The speed controller of a conveyor works on 220 V and is turned by hand, so it needs an enclosure at the front; 120 a year. Take the controller's centre as zero. Its body needs a 54 × 84 mm cut-out and its face covers 60 × 104 mm. Behind is a 10 mm aluminium plate, which closes the enclosure's back but for a 6.6 mm hole for the earth wire and a 60 × 90 mm opening round the centre; the controller's body is 100 mm deep and passes through it, with about 3 mm to spare all round. The plate's front face lies 56 mm behind the controller's mounting face. The plate's left edge is 53.5 mm left of centre and has two M4 threads at mid-thickness, 63 mm below and 52 mm above centre. A belt guard begins 44 mm to the right. An M5 earth screw must be reachable inside, and no finger may get in from any side.

A folded tray covers the front and all four sides, and the plate behind closes it: the 3 mm left round the controller's body and the 6.6 mm wire hole are too narrow for a finger. I use 1.5 mm DC01 sheet, laser cut, folded and powder coated, which needs no tool of its own at 120 a year.

Outside it measures 95 × 165 mm. That leaves a border round the controller's face and 4 mm to the belt guard. Three walls are 55 mm deep and stop 1 mm before the plate, so small folding errors can't hold the box off, and the gap is too narrow for a finger.

The left wall is 69 mm deep. It laps over the plate's edge, where two M4 screws hold the whole box from the side, leaving the front free of screws. The earth screw has a 5.5 mm hole in the same wall, near the top. Powder coating insulates, and with it under the earth wire's lug the box could be left unearthed, so a circle of 15 mm round the hole, on the inside, is masked before the box is coated. The lug and its lock washer are 10 mm across and seat on bare steel; a little grease, once the screw is tight, keeps the bare rim from rusting.

The model, in FreeCAD:

```python
"""Control box, drawn where it stands in the machine: the controller's centre is at x = 575, z = 253, and its mounting face at y = 328.
x runs to the right, y to the back and z up."""

import math
import FreeCAD as App
import Part
from FreeCAD import Vector


def both(half, middle=0):
    return (middle - half, middle + half)


CLEAR = {3: 3.4, 4: 4.5, 5: 5.5, 6: 6.6, 8: 9}  # ISO 273, medium
SHEET = 1.5
CONVEYOR_AT = (830, 394, 484)
GUARD_Y = 328
CONTROL_X, CONTROL_Z, CONTROLLER_AT = (523, 612), (168, 327), (575, 253)
ARM_T = 10
AXES = {"X": Vector(1, 0, 0), "Y": Vector(0, 1, 0), "Z": Vector(0, 0, 1)}


def plate(xs, zs, start, end):
    return Part.makeBox(xs[1] - xs[0], end - start, zs[1] - zs[0], Vector(xs[0], start, zs[0]))


def holes(d, points, start, end):
    return [Part.makeCylinder(d / 2, end - start, Vector(start, y, z), AXES["X"]) for y, z in points]


def flange(a, b, out, up, leg, t):
    """Folds a straight leg onto the edge a-b of a sheet's outer face, at an inside radius of one thickness."""
    centre = a + up * (2 * t)

    def bend(r):
        return [centre + out * (r * math.cos(math.radians(angle))) + up * (r * math.sin(math.radians(angle)))
                for angle in (-90, -45, 0)]

    outer, inner = bend(2 * t), bend(t)
    run = up * leg
    edges = [
        Part.Arc(*outer).toShape(),
        Part.makeLine(outer[2], outer[2] + run),
        Part.makeLine(outer[2] + run, inner[2] + run),
        Part.makeLine(inner[2] + run, inner[2]),
        Part.Arc(inner[2], inner[1], inner[0]).toShape(),
        Part.makeLine(inner[0], outer[0]),
    ]
    return Part.Face(Part.Wire(edges)).extrude(b - a)


def tray(xs, zs, face, depths, t):
    """A rectangular sheet with a flange of the given depth on each edge: bottom, right, top and left."""
    corners = [Vector(x, face, z) for x, z in ((xs[0], zs[0]), (xs[1], zs[0]), (xs[1], zs[1]), (xs[0], zs[1]))]
    outs = [AXES["Z"] * -1, AXES["X"], AXES["Z"], AXES["X"] * -1]
    flanges = [flange(a, b, out, AXES["Y"], depth - 2 * t, t)
               for a, b, out, depth in zip(corners, corners[1:] + corners[:1], outs, depths)]
    return plate(xs, zs, face, face + t).multiFuse(flanges).removeSplitter()


def about(at, size):
    return both(size[0] / 2, at[0]), both(size[1] / 2, at[1])


ARM_Y = (CONVEYOR_AT[1] - ARM_T, CONVEYOR_AT[1])
CONTROL_SCREWS = [(sum(ARM_Y) / 2, z) for z in (190, 305)]
CONTROLLER_HOLE = (54, 84)
BOX_EARTH_AT = (355, 300)  # masked on the inside, 15 mm across, when the box is coated

short, long = ARM_Y[0] - 1 - GUARD_Y, ARM_Y[1] + 3 - GUARD_Y
piece = tray(CONTROL_X, CONTROL_Z, GUARD_Y, [short, short, short, long], SHEET)

window = plate(*about(CONTROLLER_AT, CONTROLLER_HOLE), GUARD_Y, GUARD_Y + SHEET)
window = window.makeFillet(1, [e for e in window.Edges if e.BoundBox.YLength > SHEET / 2])
piece = piece.cut(window)

for hole in (holes(CLEAR[4], CONTROL_SCREWS, CONTROL_X[0] - 2 * SHEET, CONTROL_X[0])
             + holes(CLEAR[5], [BOX_EARTH_AT], CONTROL_X[0] - 2 * SHEET, CONTROL_X[0])):
    piece = piece.cut(hole)

result = piece
Part.show(result)
```
